The upper back of our humanoid needs a skin that also holds its emergency stop. Datum: waist joint's face on the body's axis, y back, z up.

Two frame plates offer M3 threads in their rear edges, at x = ±72, y = 48, z = 204 and 280. Below lies the battery door, x = ±78 with its top at z = 188; on each side of it a flank panel meets this part at z = 175. The chest's covers meet it at y = 5. A collar lies over it from z = 260 up, its inner face at about y = 97 at z = 290. The turning shoulder caps, 106 mm across about z = 264, start at x = ±136.

The stop button goes on the centreline at z = 226: 22 mm thread, 38 mm head, nut 31 mm across corners. People will hit it hard. A 60 W computer inside, z = 232 to 292, blows its air backward. 50 a year.

A printed ABS skin suits fifty a year and can carry bosses that a formed sheet couldn't. The wall is 2.5 mm, sanded and painted outside. It keeps that where the raised panel's top edge runs steeply down beside the shoulder cut-outs, near x = ±149, z = 210, because the inside is that edge moved 2.5 mm square to itself. Moved 2.5 mm straight down, it would leave only about 1 mm there.

Four pillars of 10 mm reach in to the frame plates. The M3 heads sit at the bottom of 6.4 mm wells on a 3 mm floor, so the screws clamp close to the metal and not on the skin.

The back is curved, and a panel button needs a flat. A thickened disc gives one at y = 106: 42 mm across, 3.8 mm thick, with a 22.5 mm hole and room behind for the nut. How it stands a hard blow is to be tested.

Hot air leaves by eight slots, 3 × 40 mm, four each side of the button. They end at z = 244 because the collar covers everything above 260. That is 960 mm² in all; whether it is enough for 60 W is to be tested.

The lower edge steps round the battery door with 0.8 mm of gap, and 112 mm cut-outs clear the shoulder caps.

The model, in build123d:

```python
"""Back shell."""

import math
from bisect import bisect
from collections import namedtuple
from functools import cache
from itertools import accumulate
from build123d import *

X, Y, Z = Vector(1, 0, 0), Vector(0, 1, 0), Vector(0, 0, 1)
LEFT, RIGHT = 1, -1
CUT, KEEP = Mode.SUBTRACT, Mode.INTERSECT
SHOULDER = (201, 0, 264)  # from the waist
CLEAR = {2: 2.4, 2.5: 2.9, 3: 3.4, 4: 4.5, 5: 5.5, 6: 6.6}
TAPPING_PILOT = 2.3
WALL, SEAM = 2.5, 0.8
RELIEF = 0.1  # a print is so much fuller where it isn't sanded: its bearing faces are drawn back
POST_D, WELL_D, WELL_FLOOR, RIB = 10, 6.4, 3, 9
SPLIT = 5  # front and back halves meet so far behind the middle
TORSO_ROWS = ((-24, -58, 58, -66, 62, 2.3, 0), (-12, -78, 78, -84, 78, 2.6, 0), (8, -98, 98, -97, 90, 2.8, 0), (32, -105, 105, -102, 96, 2.8, 0), (56, -112, 112, -105, 99, 2.8, 0),
              (105, -128, 128, -108, 102, 2.8, 0), (155, -139, 139, -109, 104, 2.8, 0), (215, -139, 139, -105, 102, 3, 0), (255, -136, 136, -98, 96, 3, 0), (300, -135, 135, -84, 84, 3, 0))
CHEST_ROWS = ((40, -112, 112, -109, 102, 2.8, 0), (62, -120, 120, -112, 105, 2.8, 0), (105, -138, 138, -117, 108, 2.7, 0), (150, -151, 151, -120, 110, 2.6, 0),
              (195, -154, 154, -119, 110, 2.6, 0), (228, -149, 149, -114, 107, 2.7, 0), (266, -141, 141, -101, 99, 3, 0))
CHEST_TOP = ((0, 257), (60, 256), (100, 253), (128, 241), (146, 216), (160, 180))
CHEST_ARCH = ((0, 133), (36, 127), (72, 109), (100, 82), (110, 68))
WAIST_OPENING = tuple((z, -66, 66, -73, 68, 2.45, 0) for z in (-30, -10))
BACK_SEAM, CHEST_FLOOR = 175, 100  # under this floor the raised panel is solid
DOOR = (78, 8, 188)  # half width, bottom, top
STOP_BUTTON = (0, 106, 226)
SPINE = (68, 76)
SPINE_DEPTH = 48
UPRIGHT = Plane((0, 0, 0), x_dir=(0, 0, 1), z_dir=(0, 1, 0))  # rows: z, x0, x1, front, back, fullness, y of the widest line
LENGTHWISE = Plane((0, 0, 0), x_dir=(0, -1, 0), z_dir=(0, 0, 1))  # rows: -y, x0, x1, bottom, top, fullness, z of the widest line
SIDEWAYS = Plane.XY  # rows: x, front, back, bottom, top, fullness, z of the widest line
FAR = 600  # beyond every cover


def section(x, y0, y1, z0, z1, n, mid):
    """The outline across X at x: y0 to y1 wide at height mid, z0 to z1 high. n, above and below: 2 an ellipse, 3 full, 6 nearly square."""
    y, half, edges = (y0 + y1) / 2, (y1 - y0) / 2, []
    for high, power in zip((z1 - mid, z0 - mid), n):
        turns = [k * math.pi / 200 for k in range(201)]
        rise = [abs(math.sin(t)) ** (2 / power) if 0 < k < 200 else 0 for k, t in enumerate(turns)]
        fine = [(y + half * math.copysign(abs(math.cos(t)) ** (2 / power), math.cos(t)), mid + high * r) for t, r in zip(turns, rise)]
        run = [0, *accumulate(math.dist(a, b) for a, b in zip(fine, fine[1:]))]
        spots = [(bisect(run, s := run[-1] * k / 10) - 1, s) for k in range(1, 10)]
        inner = [[a + (b - a) * (s - run[i]) / (run[i + 1] - run[i]) for a, b in zip(fine[i], fine[i + 1])] for i, s in spots]
        ways = [Vector(0, 0, math.copysign(run[-1] / 10, way * high)) for way in (1, -1)]
        edges.append(Edge.make_spline([Vector(x, *p) for p in (fine[0], *inner, fine[-1])], ways, parameters=list(range(11)), scale=False))
    return Wire(edges)


def rounded(row, depth, how):
    """Rows that close an end over depth: as a "dome", as a "chin" near the front, as a barrel about "y" or "z", or "flat" with an edge of that radius."""
    x, y0, y1, z0, z1, n, mid = row
    y, z, out = (y0 + y1) / 2, z0 + 0.18 * (z1 - z0) if how == "chin" else mid, []
    for f in (0.12, 0.2, 0.3, 0.4, 0.5, 0.6, 0.7, 0.8, 0.87, 0.93, 0.97, 0.99, 1):
        fy, fz = {"y": (1 - (1 - f) ** 2 * 0.7, f), "z": (f, 1 - (1 - f) ** 3 * 0.6), "flat": (1, 1)}.get(how, (f, f))
        edge = abs(depth) * (1 - f) * (how == "flat")
        out.append((x + depth * (1 - math.sqrt(1 - f * f)), y + (y0 - y) * fy + edge, y + (y1 - y) * fy - edge, z + (z0 - z) * fz + edge, z + (z1 - z) * fz - edge, n, z + (mid - z) * fz))
    return out


def even(rows):
    """Rows at even steps, on curves that pass through the given ones and never overshoot them."""
    flat = [(*r[:5], *(r[5] if isinstance(r[5], tuple) else (r[5], r[5])), r[6]) for r in rows]
    steps = [math.hypot(b[0] - a[0], max(abs(v - u) for u, v in zip(a[1:5], b[1:5]))) for a, b in zip(flat, flat[1:])]
    rates = [[(v - u) / h for u, v in zip(a, b)] for a, b, h in zip(flat, flat[1:], steps)]
    slopes = [rates[0], *([2 * p * q / (p + q) if p * q > 0 else 0 for p, q in zip(a, b)] for a, b in zip(rates, rates[1:])), rates[-1]]
    out, count = [], min(max(round(sum(steps) / 17), 12), 24)
    for i in range(count):
        s, k = i * sum(steps) / (count - 1), 0
        while k < len(steps) - 1 and s > steps[k]:
            s, k = s - steps[k], k + 1
        t, h = s / steps[k], steps[k]
        r = [(1 + 2 * t) * (1 - t) ** 2 * a + t * (1 - t) ** 2 * h * p + t * t * (3 - 2 * t) * b + t * t * (t - 1) * h * q for a, b, p, q in zip(flat[k], flat[k + 1], slopes[k], slopes[k + 1])]
        out.append((*r[:5], (r[5], r[6]), r[7]))
    return out


@cache
def laid(rows, wall=0, start=None, end=None):
    """The rows of a body, or with a wall those of the room inside it, which runs past an open end."""
    if wall:
        near = [(rows[max(k - 1, 0)], rows[min(k + 1, len(rows) - 1)]) for k in range(len(rows))]
        rows = [(r[0], *(r[i] + wall * math.hypot(1, (b[i] - a[i]) / (b[0] - a[0])) * (1 if i % 2 else -1) for i in range(1, 5)), *r[5:]) for r, (a, b) in zip(rows, near)]
    rows = list(rows)
    for way, how in ((1, start), (-1, end)):
        first, *rest = rows[::way]
        first = (first[0] + way * (wall if how else -(wall > 0)), *first[1:])
        rows = ((rounded(first, way * max(how[0] - wall, 1), how[1]) if how else [first]) + rest)[::way]
    return even(rows)


@cache
def body(rows, wall=0, start=None, end=None, along="z"):
    """A smooth solid through rows. start, end: (depth, how) closes that end."""
    at = {"z": UPRIGHT, "y": LENGTHWISE, "x": SIDEWAYS}[along]
    return Solid.make_loft([at * section(*r) for r in laid(rows, wall, start, end)])


def block(x=(-FAR, FAR), y=(-FAR, FAR), z=(-FAR, FAR)):
    """A box between the given faces."""
    return Solid.make_box(x[1] - x[0], y[1] - y[0], z[1] - z[0], Plane((x[0], y[0], z[0])))


def rod(d, start, way, length=FAR):
    """A cylinder from start along way."""
    return Solid.make_cylinder(d / 2, length, Plane(start, z_dir=way))


def drum(d, x0, x1, edges=(0, 0), y=0, z=0):
    """A barrel about a line along x, with an edge radius at each end."""
    solid = rod(d, (x0, y, z), X, x1 - x0)
    for k, r in zip((0, -1), edges):
        if r:
            solid = solid.fillet(r, solid.edges().filter_by(GeomType.CIRCLE).group_by(Axis.X)[k])
    return solid


def prism(way, runs, span=(-FAR, FAR)):
    """An outline drawn through along "x" (points y, z), "y" (x, z) or "z" (x, y). A point is a corner, a list of points a curve."""
    k = "xyz".index(way)
    lift = lambda p: Vector(*p[:k], span[0], *p[k:])
    runs = [[lift(p) for p in (run if isinstance(run, list) else [run])] for run in runs]
    edges = []
    for run, after in zip(runs, runs[1:] + runs[:1]):
        edges += [Edge.make_spline(run)] if len(run) > 1 else []
        edges += [Edge.make_line(run[-1], after[0])] if (run[-1] - after[0]).length > 0 else []
    return Solid.extrude(Face(Wire(edges)), (X, Y, Z)[k] * (span[1] - span[0]))


def both(points):
    """A curve's points from its end at -x, through the middle, to its end at +x."""
    return [(-x, z) for x, z in points[:0:-1]] + list(points)


def lifted(way, level, point):
    """A point (u, v) of the plane square to "x" (y, z), "y" (x, z) or "z" (x, y)."""
    k = "xyz".index(way)
    return Vector(*point[:k], level, *point[k:2])


def corners(points):
    """A polygon's corners (u, v, radius), anticlockwise, as the circles that its outline runs round."""
    circles = []
    for a, (u, v, r), b in zip(points[-1:] + points[:-1], points, points[1:] + points[:1]):
        back, on = Vector(a[0] - u, a[1] - v).normalized(), Vector(b[0] - u, b[1] - v).normalized()
        centre = Vector(u, v) + (back + on).normalized() * (r / math.sin(math.radians(back.get_angle(on) / 2)))
        circles.append((centre.X, centre.Y, r if on.cross(back).Z > 0 else -r))
    return circles


def outline(way, level, circles):
    """The face inside a line drawn taut round circles (u, v, r), anticlockwise. r = 0 is a sharp corner, r < 0 a hollow one."""
    if len(circles) == 1:
        return Face(Wire.make_circle(circles[0][2], Plane(lifted(way, level, circles[0]), z_dir=lifted(way, 1, (0, 0)))))
    runs = []
    for (u0, v0, r0), (u1, v1, r1) in zip(circles, circles[1:] + circles[:1]):
        out = math.atan2(v1 - v0, u1 - u0) - math.acos((r0 - r1) / math.hypot(u1 - u0, v1 - v0))
        runs.append([lifted(way, level, (u + r * math.cos(out), v + r * math.sin(out))) for u, v, r in ((u0, v0, r0), (u1, v1, r1))])
    edges = []
    for (a, b), (c, _) in zip(runs, runs[1:] + runs[:1]):
        edges += [Edge.make_line(a, b)] + ([Edge.make_tangent_arc(b, b - a, c)] if (c - b).length > 1e-4 else [])
    return Face(Wire(edges))


def slab(way, span, circles):
    return Solid.extrude(outline(way, span[0], circles), lifted(way, span[1] - span[0], (0, 0)))


SPINE_MID = sum(SPINE) / 2
Fix = namedtuple("Fix", "at way m reach", defaults=(3, FAR))  # a cover screw: where the cover bears, the way out through it, its thread, the pillar's length


def foot_of(fix):
    return Vector(fix.at) + fix.way * RELIEF


def shell(outer, rooms, wells=(), posts=(), keep=None):
    """The outer bodies less their rooms, with wells for screw heads and posts for tapping screws; keep is the side of a seam."""
    pillars = [rod(POST_D * f.m / 3, foot_of(f), f.way, f.reach) for f in (*wells, *posts)]
    with BuildPart() as cover:
        for solid in outer:
            add(solid)
        if keep:
            add(keep.fuse(*pillars) if pillars else keep, mode=KEEP)
        for room in rooms:
            add(room.cut(*pillars) if pillars else room, mode=CUT)
        bores = [rod(CLEAR[f.m], Vector(f.at) - f.way, f.way, WELL_FLOOR * f.m / 3 + 1).fuse(rod(WELL_D * f.m / 3 + 0.3 * (f.m < 3), Vector(f.at) + f.way * (WELL_FLOOR * f.m / 3 - RELIEF), f.way)) for f in wells]
        bores += [rod(TAPPING_PILOT, Vector(f.at) - f.way, f.way, 12) for f in posts]
        if bores:
            add(bores, mode=CUT)
    return cover.part


def ribs(fixes):
    """They tie pillars along y to the side wall"""
    return [block(sorted((x, math.copysign(FAR, x))), sorted((y + way.Y * RELIEF, way.Y * FAR)), (z - RIB / 2, z + RIB / 2)) for (x, y, z), way, *_ in fixes]


def facing(fixes):
    """The same screws, seen from the piece that they go into."""
    return [Fix(f.at, -f.way, f.m) for f in fixes]


BACK_HALF = block(y=(SPLIT + SEAM / 2, FAR))
CHEST_WELLS = [Fix((s * x, -40, z), -Y) for s in (LEFT, RIGHT) for x, z in ((125, 148), (110, 86))]
BACK_SCREWS_Z = (204, 280)
BACK_WELLS = [Fix((s * SPINE_MID, SPINE_DEPTH, z), Y) for s in (LEFT, RIGHT) for z in BACK_SCREWS_Z]


def chest_outline(inset=0):
    edge, arch = both(CHEST_TOP), both([(x, z + 1.3 * inset) for x, z in CHEST_ARCH])
    near = zip(edge[:1] + edge, edge, edge[1:] + edge[-1:])  # each point between its neighbours
    top = [(x + inset * (b[1] - a[1]) / math.dist(a, b), z - inset * (b[0] - a[0]) / math.dist(a, b)) for a, (x, z), b in near]  # moved square to the edge: the wall stays full where it's steep
    return prism("y", [top, (170, arch[-1][1]), arch[::-1], (-170, arch[-1][1])])


def torso_half(keep, wells, posts=(), ribbed=()):
    outer = [body(TORSO_ROWS), body(CHEST_ROWS) & chest_outline()]
    rooms = [body(TORSO_ROWS, WALL), body(CHEST_ROWS, WALL) & chest_outline(WALL) & block(z=(CHEST_FLOOR, FAR))]
    with BuildPart() as half:
        add(shell(outer, [room.cut(*ribs(ribbed)) for room in rooms] if ribbed else rooms, wells, posts, keep))
        add([drum(112, *span, z=SHOULDER[2]) for span in ((110, FAR), (-FAR, -110))], mode=CUT)  # round the shoulder caps
        add(body(WAIST_OPENING), mode=CUT)
    return half.part


def door_outline(grow=0):
    w, z0, z1 = DOOR[0] + grow, DOOR[1] - grow, DOOR[2] + grow
    return slab("y", (SPINE_DEPTH + 2, FAR), corners([(-w, z0, 6), (w, z0, 6), (w, z1, 6), (-w, z1, 6)]))


@cache
def rear():
    posts = facing(CHEST_WELLS)
    return torso_half(BACK_HALF, BACK_WELLS, posts, ribbed=posts) - door_outline(SEAM)


x, y, z = STOP_BUTTON
with BuildPart() as back:
    add(rear() & block(z=(BACK_SEAM, FAR)))
    add(rod(46, (x, y - 4, z), Y, 4))  # flat seat of the stop button
    add(rod(46, (x, y - 4, z), Y, 12) & body(CHEST_ROWS, 0.9))
    add([rod(42, (x, y - RELIEF, z), Y), rod(42, (x, y - 4 + RELIEF, z), -Y, 20), rod(22.5, (x, y - 5, z), Y, 6)], mode=CUT)
    add([block((s * u - 1.5, s * u + 1.5), (60, FAR), (z - 22, z + 18)) for s in (LEFT, RIGHT) for u in range(30, 62, 8)], mode=CUT)  # vents

result = back.part
```
